Turning with a 16 mm square insulating shaft, this moving contact bridges two opposite jaws in an oil-immersed 10 kV switch, 14.4 A in service. Each jaw is a pair of 16 mm wide spring fingers that touch 49 mm from the shaft's axis and stand 3.7 mm apart when empty; their solid mounting begins 64 mm from the axis. A spring snaps the shaft through 60°, so the contact enters both jaws sideways at speed, and one switch a year for each of 300 transformers, with three phases, makes 900 pieces.

One straight bar through the shaft opens both jaws at once, so each phase has two breaks without a flexible connection. It is copper for conductivity, laser cut from 4 mm plate and silvered.

At 4 mm it spreads the fingers by about 0.15 mm each. Because it enters sideways, the long edges near both ends are bevelled over 3 mm to a 1.6 mm land, which slips into the 3.7 mm opening without stubbing.

The bar is 16 mm wide and 112 mm long. Its ends reach 7 mm beyond the contact line, and their corners sweep at 56.6 mm, clear of the mountings.

A 16.1 mm square hole would cut a 16 mm bar in two, so the middle swells to about 38 mm. At least 9 mm remains on each side of the hole, together 74 mm², more than the 57 mm² of the arms.

The part in build123d (millimetres):

```python
"""Switch blade."""

from math import acos, sin, tan
from build123d import *

ROTOR_SQUARE = 16.1
BLADE_R = 56
BLADE_W = 16
BLADE_T = 4
BLADE_ROOT, BLADE_LAND, BLADE_BEVEL = 36, 1.6, 3


def outline(points):
    """A face through (x, y) or (x, y, corner radius)."""
    if sum(a[0] * b[1] - a[1] * b[0] for a, b in zip(points, [*points[1:], points[0]])) < 0:
        points = points[::-1]
    corners = []
    for k, point in enumerate(points):
        here = Vector(*point[:2])
        if len(point) < 3 or not point[2]:
            corners.append([here])
            continue
        a, b = ((Vector(*points[n % len(points)][:2]) - here).normalized() for n in (k - 1, k + 1))
        half, r = acos(a.dot(b)) / 2, point[2]
        corners.append([here + a * (r / tan(half)), here + (a + b).normalized() * (r / sin(half) - r), here + b * (r / tan(half))])
    edges = []
    for corner, following in zip(corners, [*corners[1:], corners[0]]):
        if len(corner) == 3:
            edges.append(Edge.make_three_point_arc(*corner))
        if (following[0] - corner[-1]).length > 1e-6:
            edges.append(Edge.make_line(corner[-1], following[0]))
    return Face(Wire(edges))


w, t, land, flat = BLADE_W / 2, BLADE_T / 2, BLADE_LAND / 2, BLADE_W / 2 - BLADE_BEVEL
with BuildPart() as blade:
    with BuildSketch(Plane.YZ):
        add(outline([(-w, -land), (-flat, -t), (flat, -t), (w, -land), (w, land), (flat, t), (-flat, t), (-w, land)]))  # bevelled to enter the jaws
    extrude(amount=BLADE_R, both=True)
    with BuildSketch():
        add(outline([(-BLADE_ROOT, -w), (0, -20, 18), (BLADE_ROOT, -w), (BLADE_ROOT, w), (0, 20, 18), (-BLADE_ROOT, w)]))
    extrude(amount=t, both=True)
    Box(ROTOR_SQUARE, ROTOR_SQUARE, BLADE_T, mode=Mode.SUBTRACT)

result = blade.part
```
